When a loading cradle swings a wafer cassette down onto the lift's deck, the cross bar under the cassette has to drop into a groove. Two locators, one in front of the bar and one behind, form that groove. Please design one that serves in both places.

The groove must be 6.5 mm wide at the deck. The deck has M3 threads for each locator 8.5 mm from the groove's centreline, 18.5 mm either side of the middle. A paddle moves in the deck from 43.5 mm left of the middle.

The bar arrives on an arc: the cradle's pivot is 102 mm in front of it and 25.5 mm above the deck. The cassette weighs up to 4 kg; the deck carries the weight and the locators only guide. No jolts and no debris, please: the wafers are open, in cleanroom air. We'll need 600 a year.

The bar doesn't come straight down. At the deck its path leans atan(25.5 / 102) = 14° from vertical, so a square-walled groove would catch it. I slope the guiding wall 15°. It starts from an upright land 0.4 mm high, which sets the 6.5 mm width, and stands back 1.4 mm at the top. Along the land the bar still drifts 0.4 × tan 14° = 0.1 mm, so it may be at most 6.4 mm wide; measure the cassette's bar before the locators are milled.

Acetal slides easily against the cassette and is softer on it than metal. The part is milled from sheet, with the slope cut on an angle plate.

It is 62 mm long, 10.5 wide and 5.5 high. Between its 6 mm ends it drops to a 3 mm web, where two M3 pan heads, 2.4 mm high, finish 0.1 mm below the ends. The cassette can't strike them before it meets plastic. The holes lie on the part's centreline, so the same piece turned round makes the other wall. They are 3.4 mm wide, so each locator can shift 0.2 mm on its screws, and the groove could end up anywhere from 6.1 to 6.9 mm wide. Both locators must therefore be pushed against a square-edged 6.5 mm gauge strip, laid on the deck, while their screws are tightened. The ends' crosswise top edges are chamfered 1.5 mm.

CAD program (OpenSCAD, mm):

```openscad
// Locator behind the bar, drawn from the middle of its underside; the groove's centreline lies at y = -8.5.

$fn = 96;

eps = 0.01;
SIDES = [-1, 1];
CLEAR = 3.4;  // M3
LOCATOR_L = 62;
LOCATOR_W = 10.5;
LOCATOR_H = 5.5;
LOCATOR_WEB = 3;
LOCATOR_END = 6;
LOCATOR_LEAD = 1.5;
LOCATOR_PITCH = 37;
// the H-bar leaves the groove on an arc about the cradle's pivot
LOCATOR_SLOPE = 15;
LOCATOR_LAND = 0.4;

// The web with a chamfered block at each end, seen from the front.
module profile() {
    outer = LOCATOR_L / 2;
    inner = outer - LOCATOR_END;
    shoulder = LOCATOR_H - LOCATOR_LEAD;
    polygon([
        [-outer, 0],
        [outer, 0],
        [outer, shoulder],
        [outer - LOCATOR_LEAD, LOCATOR_H],
        [inner + LOCATOR_LEAD, LOCATOR_H],
        [inner, shoulder],
        [inner, LOCATOR_WEB],
        [-inner, LOCATOR_WEB],
        [-inner, shoulder],
        [-inner - LOCATOR_LEAD, LOCATOR_H],
        [-outer + LOCATOR_LEAD, LOCATOR_H],
        [-outer, shoulder]
    ]);
}

// Everything in front of the sloping face.
module slope() {
    top = 2 * LOCATOR_H;
    front = -LOCATOR_W / 2 - LOCATOR_LAND * tan(LOCATOR_SLOPE);
    rotate([90, 0, 90])
        linear_extrude(LOCATOR_L + 2, center = true)
            polygon([
                [front, 0],
                [front + top * tan(LOCATOR_SLOPE), top],
                [front, top]
            ]);
}

module locator() {
    difference() {
        rotate([90, 0, 0])
            linear_extrude(LOCATOR_W, center = true)
                profile();
        slope();  // leads the cassette's H-bar in and out
        for (s = SIDES)
            translate([s * LOCATOR_PITCH / 2, 0, -eps])
                cylinder(d = CLEAR, h = LOCATOR_WEB + 2 * eps);
    }
}

locator();
```
